Under the nose of a toy rover, a turret carries two drive wheels and swivels endlessly. Datum: swivel axis, and the floor as height 0.

- ABS chassis: underside at 23; sleeve up to 34.5, bored 7.5, narrowing to 7.3. Above the sleeve there is room to 36.8, 9 out from the axis.
- Vertical shaft: 3 across above 18.5; it needs its lower bearing here. Its pinion, 7.5 across, lies at 14 to 18.5, with a gate stub up to 0.5 on top.
- Axle: at 10.5 high, 3 across between x = ±10 but for a short collar. Its gear, 13 across, lies between x = 2.5 and 5.4, with a hub to 7.2. Wheels, 21 across, reach from 10 to 16.3.
- Bottom plate: holds the axle from below; 2.3 screws at y = ±14 from posts ending at 12.5.

Blocked wheels must not slip together. The load is 32 N down. Keep hair and fingers out. Radius up to 26.5. 100,000 a year.

Everything here slides on something, so the turret is moulded in acetal, which runs well on ABS and steel.

The load goes into the chassis through a raised ring of 9.2 to 10.4 radius: 32 N on 74 mm² is 0.43 MPa. It lies outside the middles of the axle bearings, so the turret does not cock. The hollow neck tapers with the sleeve and keeps about 0.2 of play. A groove above the sleeve takes a 6 mm E-clip.

The shaft's bearing is 2.8 long and starts 0.7 above the pinion, clear of its stub. Above it the neck's bore opens to 3.6, clear of the shaft.

Two blocks form the upper halves of the axle bearings. The one away from the gear is a slot that allows 0.5 of lift, so its wheel slips first. The tyres' tops stand at 21, above the ceiling at 20.8, so each has a window. A skirt of 25 radius comes down to 2.5 and shields the wheels.

CAD program (build123d, mm):

```python
"""Turret. The skirt, about the swivel axis, with z as in the toy. The vertical shaft runs only in the short bearing over its pinion; the hollow neck stays clear of it."""

import math
from build123d import *

PIN_DRAFT = 0.5
GATE_ROOM = 0.7
PILOT = 1.8
BOSS = 5
DRIVE_Z = 10.5  # radius of the drive wheels
FLOOR_Z = 23
SHAFT_BODY = 3
SHAFT_PLAY = 0.15
SLEEVE_Z = 34.5
NECK_TOP = 36.8
CLIP_Z = SLEEVE_Z + 0.15
PINION_Z = 14
PINION_W = 4.5
SHAFT_STEPS = (PINION_Z + PINION_W, NECK_TOP + 0.1)  # shoulders for the pinion and the spur gear
SKIRT_R, SKIRT_Z, SKIRT_WALL = 25, (2.5, 22), 1.15
SWIVEL_D = 7.3
THRUST_R = (9.2, 10.4)
BEARINGS, LIFT = [(-9.5, -7.3), (7.3, 9.85)], 0.5  # from and to in x; the one at +x, between the gear's hub and a wheel, locates the axle both ways
GROOVE_D, GROOVE_W = 6, 0.75  # for a DIN 6799 clip
TURRET_SCREW, TURRET_SCREW_Z, TURRET_PLATE = 14, 12.5, 1.2
DRIVE_X = 10
DRIVE_W = 6.3
X = Vector(1, 0, 0)
Z = Vector(0, 0, 1)
SIDES = (-1, 1)
ON_BASE = (Align.CENTER, Align.CENTER, Align.MIN)


def sin(degrees):
    return math.sin(math.radians(degrees))


def cos(degrees):
    return math.cos(math.radians(degrees))


def tan(degrees):
    return math.tan(math.radians(degrees))


def level(z):
    return Plane.XY.offset(z)


def side_plane(x):
    """Sketches on it are drawn in y and z."""
    return Plane.YZ.offset(x)


def outline(plane, corners):
    """A polygon; a corner (a, b, r) is rounded."""
    with BuildSketch(plane) as sketch:
        Polygon(*[c[:2] for c in corners], align=None)
        for a, b, r in [c for c in corners if len(c) == 3]:
            fillet(sketch.vertices().sort_by_distance((a, b, 0))[0], r)
    return sketch.sketch


def oblong(plane, a0, a1, b0, b1, r=0):
    return outline(plane, [(a, b, r) if r else (a, b) for a, b in ((a0, b0), (a1, b0), (a1, b1), (a0, b1))])


def belt(plane, circles, grow=0):
    """The outline of a belt laid round circles (a, b, r), listed anticlockwise."""
    rounds = [(Vector(a, b), r + grow) for a, b, r in circles]
    normals = [math.degrees(math.atan2((q - p).Y, (q - p).X) - math.acos((r - s) / (q - p).length)) for (p, r), (q, s) in zip(rounds, rounds[1:] + rounds[:1])]
    on = lambda k, angle: rounds[k][0] + Vector(cos(angle), sin(angle)) * rounds[k][1]
    with BuildSketch(plane) as sketch:
        with BuildLine():
            for k, leaves in enumerate(normals):
                meets = normals[k - 1]
                ThreePointArc(on(k, meets), on(k, meets + (leaves - meets) % 360 / 2), on(k, leaves))
                Line(on(k, leaves), on((k + 1) % len(rounds), leaves))
        make_face()
    return sketch.sketch


def prism(sketch, way, depth, draft=0, mode=Mode.ADD):
    """Feature: a sketch drawn out along way, narrowing by draft."""
    return extrude(sketch, depth, dir=way, taper=draft, mode=mode)


def peg(at, way, d, length, draft=PIN_DRAFT, mode=Mode.ADD):
    """Feature: a round post, d across where it starts, narrowing by draft."""
    with Locations(Plane(origin=at, z_dir=way)):
        if draft:
            return Cone(d / 2, d / 2 - length * tan(draft), length, align=ON_BASE, mode=mode)
        return Cylinder(d / 2, length, align=ON_BASE, mode=mode)


def hole(at, way, d, length, draft=0):
    return peg(at, way, d, length, draft, Mode.SUBTRACT)


def lead_in(at, way, d, size=0.3):
    """Feature: a chamfer at the mouth of a hole."""
    return peg(at, way, d + 2 * size, size + 0.1, 45, Mode.SUBTRACT)


def screw_boss(tip, way, length, depth, d=BOSS):
    """Feature: a boss that runs from its tip along way into a wall, with its pilot hole."""
    peg(tip, way, d, length, -PIN_DRAFT)
    hole(tip, way, PILOT + 0.1, depth, PIN_DRAFT)


def turned(corners, mode=Mode.ADD):
    """Feature: a profile (r, z) revolved about z."""
    return revolve(outline(Plane.XZ, corners), Axis.Z, mode=mode)


def axle_bearings(way, depth):
    """Feature: one half of the drive axle's bearings; the one away from the crown gear lets its wheel lift."""
    bore = SHAFT_BODY + SHAFT_PLAY
    for x0, x1 in BEARINGS:
        prism(oblong(level(DRIVE_Z), x0, x1, -4, 4), way, depth, -PIN_DRAFT)
    hole((0, 0, DRIVE_Z), X, bore, 12)
    prism(belt(side_plane(0), [(0, DRIVE_Z, bore / 2), (0, DRIVE_Z + LIFT, bore / 2)]), -X, 12, mode=Mode.SUBTRACT)


def wheel_windows(z, start, half):
    """Feature: an opening for each drive wheel."""
    for side in SIDES:
        x0, x1 = sorted((side * start, side * (DRIVE_X + DRIVE_W + 0.8)))
        prism(oblong(level(z), x0, x1, -half, half, 1), Z, TURRET_PLATE, mode=Mode.SUBTRACT)


(low, top), ceiling, foot = SKIRT_Z, SKIRT_Z[1] - TURRET_PLATE, SHAFT_STEPS[0] + GATE_ROOM
bore, r = SHAFT_BODY + SHAFT_PLAY, SWIVEL_D / 2 - (CLIP_Z - top) * tan(PIN_DRAFT)
with BuildPart() as turret:
    turned([(0, top), (SKIRT_R - 0.3, top, 1.6), (SKIRT_R, low), (SKIRT_R - SKIRT_WALL, low), (SKIRT_R - SKIRT_WALL - 0.3, ceiling, 0.5), (0, ceiling)])
    turned([(THRUST_R[0] - 0.1, top), (THRUST_R[1] + 0.1, top), (THRUST_R[1], FLOOR_Z), (THRUST_R[0], FLOOR_Z)])
    turned([(0, top), (SWIVEL_D / 2, top), (r, CLIP_Z), (GROOVE_D / 2, CLIP_Z), (GROOVE_D / 2, CLIP_Z + GROOVE_W), (r, CLIP_Z + GROOVE_W), (r - 0.05, NECK_TOP - 0.3), (r - 0.35, NECK_TOP), (0, NECK_TOP)])
    peg((0, 0, ceiling), -Z, bore + 3, ceiling - foot)
    hole((0, 0, foot), Z, bore, top - foot)
    hole((0, 0, top), Z, SHAFT_BODY + 0.6, NECK_TOP - top, -PIN_DRAFT)
    lead_in((0, 0, foot), Z, bore)
    wheel_windows(ceiling, THRUST_R[1] + 0.4, 7)  # the tyres rise into them
    axle_bearings(Z, ceiling - DRIVE_Z)
    for side in SIDES:
        screw_boss((0, side * TURRET_SCREW, TURRET_SCREW_Z), Z, ceiling - TURRET_SCREW_Z, ceiling - TURRET_SCREW_Z)

result = turret.part
```
